This shaft drives five conveyor chains side by side at 35 rpm, with 70 N m rated and 120 N m at peak. Measured from the bed's middle, five chain sprockets of 21 teeth and 64.6 mm pitch radius sit at y = 0, ±85 and ±170 mm; with their hubs they fill −215 to +200 mm. A roller-chain sprocket of 35 mm pitch radius at +228 mm, whose hub and teeth fill 204 to 232 mm, brings in the torque. All have 30 mm bores with keyways for an 8 x 7 mm key to DIN 6885. Two flange bearings with 30 mm bores hold the shaft; their inner rings fill 252 to 290 mm on each side and are locked by set screws. The place is damp. Forty are needed a year.

Every bore is 30 mm, so the shaft can stay one diameter from end to end. I use bright 304 bar, faced to 584 mm and chamfered 1 mm; no seat is turned. It ends 2 mm beyond each bearing ring.

One keyway, 8 mm wide and 4 mm deep, runs from −218 to +236 mm and serves all six sprockets, which also keeps the five chains in step. It stops 16 mm short of the nearer bearing, so both rings sit on full round bar.

The worst section is under the sprocket at +85 mm. At peak the roller chain pulls with 120 / 0.035 = 3,430 N and the conveyor chains with 120 / 0.0646 = 1,860 N. If both pulled the same way, they would bend the shaft there with 238 N m, or 104 MPa with the keyway taken off. Torque adds 19 MPa of shear. 304 yields at about 205 MPa. As the shaft turns, the bending reverses, so fatigue sets the limit in long running. At the rated 70 N m the bending is 104 x 70 / 120 = 61 MPa; doubled for the keyway's notch it is 121 MPa, and drawn 304 bar of this size bears about 150 MPa.

The model, in FreeCAD:

```python
"""Drive shaft, modelled upright about its middle: the model's Z is the bed's y, and the keyway faces +X."""

import FreeCAD as App
import Part
from FreeCAD import Vector

SHAFT_D = 30
SHAFT_HALF = 292
KEY_W = 8
KEY_DEPTH = 4
KEY_Y = (-218, 236)

shaft = Part.makeCylinder(SHAFT_D / 2, 2 * SHAFT_HALF, Vector(0, 0, -SHAFT_HALF))
shaft = shaft.makeChamfer(1, [e for e in shaft.Edges if isinstance(e.Curve, Part.Circle)])

x = SHAFT_D / 2 - KEY_DEPTH
r = KEY_W / 2
low, high = KEY_Y[0] + r, KEY_Y[1] - r  # centres of the keyway's round ends
a, b = Vector(x, -r, low), Vector(x, -r, high)
c, d = Vector(x, r, high), Vector(x, r, low)
slot = Part.Wire([
    Part.LineSegment(a, b).toShape(),
    Part.Arc(b, Vector(x, 0, KEY_Y[1]), c).toShape(),
    Part.LineSegment(c, d).toShape(),
    Part.Arc(d, Vector(x, 0, KEY_Y[0]), a).toShape(),
])
# runs 1 mm out past the shaft's surface
keyway = Part.Face(slot).extrude(Vector(KEY_DEPTH + 1, 0, 0))

result = shaft.cut(keyway)
Part.show(result)
```
